Each leg of a toy robot puppy swings on the end of a steel shaft that crosses the body. One part joins shaft, body and leg. A toy has four, all alike, so 400,000 a year.

Distances in mm, outward from the toy's centre plane:
- Shaft: 4 mm hexagon, drawn to h11 (3.925 to 4), ending at 35. Over its last 2 mm one side, the uppermost when the leg stands, is cut down by 1.2. The part must go on at one angle only, and without backlash.
- Body: wall from 30.5 to 33.2, with a 20.24 bore split through its axis, so that parts can be laid in.
- Leg: flat face at 33.5, wall 2 thick. It has a 7.7 square hole centred 0.6 below the axis, and takes screws 6.3 in front of and behind the axis.
- A wire plug of 3.9 × 2.6 must pass out of the leg into the body. The leg's window for it is 5.2 wide and runs from 4.3 to 8 above the axis.
- Keep outside 22.
- Loads: 0.6 N m of torque; 90 N pulling the leg outward; slow swinging, greased.

Nylon (PA6) suits a part that is bearing, drive and fastening at once: it is tough and runs well against the body's ABS. It is injection moulded.

The journal is 20 mm across, and a 23 mm flange sits 0.3 mm behind the wall. Because the bore splits, the flange can be one piece with the rest, and 90 N pulled straight along the shaft press on it with about 1 MPa. A pull at the foot of the leg loads one edge more and is to be tested.

The hexagon is 3.92 mm across flats, so it presses onto the shaft without play. Past the lead-in at its mouth it grips 7.5 mm of full section. With the pressure falling to zero at mid-flat, 600 N mm peaks near 30 MPa. A land in the socket meets the shaft's cut step, which sets both depth and angle.

Outside, a 7.6 mm square key, 0.6 mm off centre, drives the leg. Behind the 1.8 mm web a ring-shaped hollow takes the screw heads and keeps the walls thin. A 3.7 × 5.2 mm window passes the plug.

The part in CadQuery (millimetres):

```python
"""Leg coupler. Journal in the torso, flange behind its wall, hexagon with a land for the step of the cross shaft, square key for the leg.
The shaft's axis is z, outward from the toy's centre plane; x points down."""

import math
import cadquery as cq

WALL = 2
CLEAR_D = 2.4
JOURNAL_D = 20
LEG_FACE = 33.5
COUPLER_FLANGE_D, COUPLER_FLANGE_Z, COUPLER_HUB_Z, COUPLER_HOLE_R, COUPLER_FLOOR = 23, (28.6, 30.2), 25, 6.3, 31.7
COUPLER_KEY, KEY_OFFSET = 7.6, 0.6  # off centre, so that a leg fits one way only
PLUG_WINDOW_X, PLUG_WINDOW_W = (-8, -4.3), 5.2  # passes a wheel motor's ZH plug
SHAFT_AF = 4
SHAFT_L = 70
SHAFT_GRIP = 0.08
STEP_L, STEP_DEPTH = 2, 1.2  # a step in each end stops the coupler and clocks it
BOTH = (1, -1)


def block(xs, width, z0, z1):
    """A straight block from xs[0] to xs[1], centred on y, from z0 to z1."""
    return (
        cq.Workplane("XY", origin=(xs[0], 0, z0))
        .box(xs[1] - xs[0], width, z1 - z0, centered=(False, True, False))
    )


HUB_SCREWS = [(0, s * COUPLER_HOLE_R) for s in BOTH]


def plug_window():
    return block(PLUG_WINDOW_X, PLUG_WINDOW_W, COUPLER_FLOOR - 0.5, LEG_FACE + WALL + 0.5).edges("|Z").fillet(0.5)


(z0, z1), r = COUPLER_FLANGE_Z, JOURNAL_D / 2

socket = (
    cq.Workplane("XY", origin=(0, 0, COUPLER_HUB_Z - 1))
    .polygon(6, 2 * (SHAFT_AF - SHAFT_GRIP) / math.sqrt(3))
    .extrude(LEG_FACE + WALL - COUPLER_HUB_Z + 1)
    .rotate((0, 0, 0), (0, 0, 1), 30)
    .cut(block((-SHAFT_AF, STEP_DEPTH - SHAFT_AF / 2 - 0.05), 2 * SHAFT_AF, SHAFT_L / 2 - STEP_L, LEG_FACE + WALL))
)
lead_in = cq.Workplane(obj=cq.Solid.makeCone(2.6, 1.8, 0.8, cq.Vector(0, 0, COUPLER_HUB_Z - 0.1), cq.Vector(0, 0, 1)))

key = (
    cq.Workplane("XY", origin=(KEY_OFFSET, 0, LEG_FACE))
    .placeSketch(cq.Sketch().rect(COUPLER_KEY, COUPLER_KEY).vertices().fillet(1))
    .extrude(WALL - 0.1, taper=3)
)
screw_holes = (
    cq.Workplane("XY", origin=(0, 0, LEG_FACE))
    .pushPoints(HUB_SCREWS)
    .circle(CLEAR_D / 2)
    .extrude(2, both=True)
)

coupler = (
    cq.Workplane("XZ")
    .polyline([
        (COUPLER_FLANGE_D / 2, z0), (COUPLER_FLANGE_D / 2, z1), (r, z1), (r, LEG_FACE - 0.4), (r - 0.4, LEG_FACE), (0, LEG_FACE), (0, COUPLER_HUB_Z),
        (3.7, COUPLER_HUB_Z), (3.85, COUPLER_FLOOR), (r - 1.4, COUPLER_FLOOR), (r - 1.3, z0),
    ])
    .close()
    .revolve(360, (0, 0, 0), (0, 1, 0))
    .union(key)
    .cut(socket)
    .cut(lead_in)
    .cut(plug_window())
    .cut(screw_holes)
)

result = coupler
```
